This piece guides the right edge of a knife that slides up and down in a delimbing head's door, and takes half of the 57 kN that a limb puts on it, toward the rear and level with the foot of the door's post. From the knife's centre plane, its edge is at 229 mm and a door post's face at 250 mm; from the knife's rear face, its 18 mm rail runs forward, a fixed back plate lies 11 mm behind, and the post ends 49 mm ahead. The post is 303 mm high with three bolt holes for M16, 33 mm ahead of that face and 23, 148 and 273 mm up, and a cap on top has a hole for a grease nipple 240 mm from the centre and 9 mm ahead; at least 236 mm of rail stays engaged in grit and resin, and 40 are needed a year.

The knife needs a channel that can be replaced when it wears, so I mill one from an S355 bar, 40 × 60 × 303 mm, and bolt it to the post. The channel is 19 mm wide for the 18 mm rail and 20 mm deep, which leaves 1 mm beyond the knife's edge. The rail laps it by 19 mm, so 28.5 kN over 236 mm presses with about 6 MPa on average, and some four times that at the foot, where the limb pushes.

The rear lip can be thin, 10.5 mm, because the back plate supports it. The front lip has no such support and is 30.5 mm thick. It also holds the three M16 threads, which run through the full 40 mm.

Grease enters at the top through an M10 × 1 nipple. A 9 mm way leads down the web and a 5 mm hole opens into the channel's floor 78 mm below the top, at the rail's edge.

The part in CadQuery (millimetres):

```python
"""Right keeper. x = 0 is the knife's centre plane; the knife's rear face lies at y = -765, with the rear toward +y, and the foot of the post's front edge at z = 897."""

import math
import cadquery as cq


def tan(degrees): return math.tan(math.radians(degrees))


POST_X = 250
POST_FRONT = -814
POST_Z = (897, 1200)
KEEPER_W, KEEPER_DEEP, KEEPER_BOLT_Y, KEEPER_BOLT_Z = 40, 60, -798, (920, 1045, 1170)
KEEPER_NIPPLE, GREASE_WAY_Z = (240, -774), 1122  # a nipple on each keeper, sunk in the cap, greases its channel
KNIFE_BACK = -765
KNIFE_HALF = 229
RAIL_T = 18
RAIL_PLAY = 0.5


def block(x, y, z):
    return cq.Workplane("XY", origin=(x[0], y[0], z[0])).box(x[1] - x[0], y[1] - y[0], z[1] - z[0], centered=False)


KEEPER_X, KEEPER_BACK = POST_X - KEEPER_W, POST_FRONT + KEEPER_DEEP
CHANNEL_X, CHANNEL_Y = KNIFE_HALF + 1, (KNIFE_BACK - RAIL_T - RAIL_PLAY, KNIFE_BACK + RAIL_PLAY)


def keeper_bolts():
    return (
        cq.Workplane("YZ", origin=(POST_X, 0, 0))
        .pushPoints([(KEEPER_BOLT_Y, z) for z in KEEPER_BOLT_Z])
        .circle(16 / 2)
        .extrude(-KEEPER_W)
    )


def keeper_nipple():
    """The nipple's tapped hole, 10 x 1 and 8 deep, and its tap drill down to the grease way, with the drill's point."""
    top, thread, core = POST_Z[1], 10 / 2, (10 - 1) / 2
    end = GREASE_WAY_Z - 4
    return (
        cq.Workplane("XZ", origin=(*KEEPER_NIPPLE, 0))
        .polyline([(0, top), (thread, top), (thread, top - 8), (core, top - 8), (core, end), (0, end - core / tan(59))])
        .close()
        .revolve(360, (0, 0), (0, 1))
    )


def grease_way():
    return (
        cq.Workplane("YZ", origin=(CHANNEL_X, KEEPER_NIPPLE[1], GREASE_WAY_Z))
        .circle(5 / 2)
        .extrude(KEEPER_NIPPLE[0] - CHANNEL_X)
    )


result = (
    block((KEEPER_X, POST_X), (POST_FRONT, KEEPER_BACK), POST_Z)
    .cut(block((0, CHANNEL_X), CHANNEL_Y, POST_Z))
    .cut(keeper_bolts())
    .cut(keeper_nipple())
    .cut(grease_way())
)
```
